Touch protection for a live terminal bar, fitted by hand without tools.

Take the middle of the bar's underside as datum. The bar is 120 long, 12 wide and 18 high. It lies in a plastic channel 12.5 wide whose 2 mm walls end 13 up; wires enter through one of them below that height. The channel's floor is 2 thick. At each end it has a window 7 wide, from 59.45 to 62.65 out from the middle, with end stops on both sides of it.

Fourteen M4 screws at 6.5 pitch and two M8 set screws at ±52 stand in the bar's top. M4 heads are 6 across; their tops are 21.9 up as supplied and about 26 up when the way is fully open. An insulated No. 2 driver (8.5 mm of room) and a 4 mm key must reach them. The board's cover is 27 up.

The part also keeps the bar from lifting. 400 V indoors, 60,000 a year.

PC V0 insulates, resists flame and bends well enough for snaps, so hood and fastening are one injection moulding.

The hood stands on the channel's walls at 13 and ends at 25.5, 1.5 below the cover. Its walls are 1.6 thick. One slot, 8.5 x 112.5, serves all sixteen screws. As supplied, the heads end 2 mm below the ceiling; backed out, they rise through the slot. The cost is that the screws are not captive.

Left open, the slot would fall short as touch protection: a fingertip goes into 8.5 mm, and the live heads lie only 3.6 below the hood's top as supplied and stand above it when fully open. So a PC V0 strip, 116 x 12 x 1, has to close the slot. It is a piece of its own, asked of the board's designer, and until it is on, the bar stays dead. The model below is the hood alone, with cross ribs that end at 20 for the strip to hook under. The strip's clips, 2 wide at ±46.6, go down between the M4 and M8 screws. They are 8 apart over their outer faces, and their hooks reach 0.8 further out, 6.3 below the strip. Each clip is 0.8 thick and bends 0.58 over 6.3 mm, so the strain is about 1.5 x 0.8 x 0.58 / 6.3² = 1.8%; hooked straight under the ceiling, it would bend over 2.4 mm and strain 12%. The hooks slope both ways, so the strip presses on by hand and a blade prises it off. Stubs 1 deep in the slot's ends, 112 over both, keep it from sliding. The strip ends at 26.5, 0.5 below the cover; it goes on once the M4 screws are run down below 25.5 and the M8 screws below 24.5, and comes off only with the bar dead.

At each end a leg 7 wide goes down through the window and hooks 0.8 mm under the floor. It tapers from 1.6 to 1.2 and bends over 15 mm, so the strain is about 1.5 x 1.6 x 0.8 / 15.25² = 0.8%.

Ribs under the ceiling reach down to 18, the bar's top, and hold it in the channel. A step on each rib drops past the bar's end and centres the hood on it.

The model, in FreeCAD:

```python
"""Bar housing."""

import math

import FreeCAD as App
import Part
from FreeCAD import Vector

WALL, THIN, RIB, WEB = 2, 1.6, 1.2, 0.6  # wall thicknesses
DRAFT = 1
PLAY = 0.25
BARB = 0.8
RIM_W = 360
BAR_L = 120
BAR_W = 12
BAR_H = 18
MAIN_WAY_X = 52
CHANNEL_H = 13
HOOD_H, DRIVER_SLOT_W, LEG_W = 25.5, 8.5, 7  # the slot passes an insulated No. 2 driver
CHANNEL_W = BAR_W + 2 * PLAY
HOOD_L = BAR_L + 2 * (BARB + THIN)
HOOK_Z = -WALL - PLAY
CLIP_X, CLIP_SEAT_Z = 46.6, 20  # where the slot's strip clips on, between the M4 and M8 screws


def pad(w, h, z0, z1, x=0):
    """Block, w x h at z0, that narrows by the draft toward z1."""
    length = abs(z1 - z0)
    d = length * math.tan(math.radians(DRAFT))
    block = Part.makeWedge(-w / 2, 0, -h / 2, -h / 2 + d, -w / 2 + d,
                           w / 2, length, h / 2, h / 2 - d, w / 2 - d)
    turn = 90 if z1 > z0 else -90
    block.Placement = App.Placement(Vector(x, 0, z0), App.Rotation(Vector(1, 0, 0), turn))
    return block


def rounded_rectangle(w, h, r, z):
    x, y = w / 2 - r, h / 2 - r
    corners = [(x, y, 0), (-x, y, 90), (-x, -y, 180), (x, -y, 270)]
    arcs = [Part.makeCircle(r, Vector(cx, cy, z), Vector(0, 0, 1), a, a + 90) for cx, cy, a in corners]
    edges = []
    for arc, following in zip(arcs, arcs[1:] + arcs[:1]):
        edges += [arc, Part.makeLine(arc.Vertexes[-1].Point, following.Vertexes[0].Point)]
    return Part.Wire(edges)


end, tip = HOOD_L / 2, HOOK_Z - 3

# Legs that snap through the channel's floor
points = [(end, CHANNEL_H), (end - THIN, CHANNEL_H), (end - RIB, tip), (end, tip), (end + PLAY + BARB, HOOK_Z - WEB),
          (end + PLAY + BARB, HOOK_Z), (end + PLAY / 2, HOOK_Z)]
profile = Part.makePolygon([Vector(x, -LEG_W, z) for x, z in points + points[:1]])
leg = Part.Face(profile).extrude(Vector(0, 2 * LEG_W, 0))
leg = leg.common(pad(RIM_W, LEG_W, CHANNEL_H, tip))
legs = [leg, leg.mirror(Vector(0, 0, 0), Vector(1, 0, 0))]

# Hood with a slot for the driver; two stepped ribs hold the bar down and centre the hood on it
hood = pad(HOOD_L, CHANNEL_W + 2 * THIN, CHANNEL_H, HOOD_H)
hood = hood.cut(pad(HOOD_L - 2 * THIN, CHANNEL_W, CHANNEL_H, HOOD_H - THIN))
slot_l = 2 * MAIN_WAY_X + DRIVER_SLOT_W
inset = THIN * math.tan(math.radians(DRAFT))
slot = Part.makeLoft([
    rounded_rectangle(slot_l, DRIVER_SLOT_W, WALL, HOOD_H),
    rounded_rectangle(slot_l - 2 * inset, DRIVER_SLOT_W - 2 * inset, WALL - inset, HOOD_H - THIN),
], True, True)
hood = hood.cut(slot)
ribs = []
for side in (-1, 1):
    ribs.append(pad(2 * THIN, THIN, HOOD_H - THIN, BAR_H, side * (BAR_L / 2 - WEB)))
    ribs.append(pad(THIN, THIN, HOOD_H - THIN, CHANNEL_H, side * (BAR_L + THIN + PLAY) / 2))
    # A cross rib, parted at the slot, for the strip's clips to hook under
    seat = pad(THIN, CHANNEL_W, HOOD_H - THIN, CLIP_SEAT_Z, side * CLIP_X)
    ribs += seat.cut(pad(slot_l, DRIVER_SLOT_W + PLAY / 2, CLIP_SEAT_Z, HOOD_H - THIN)).Solids

result = hood.multiFuse(ribs + legs).removeSplitter()
Part.show(result)
```
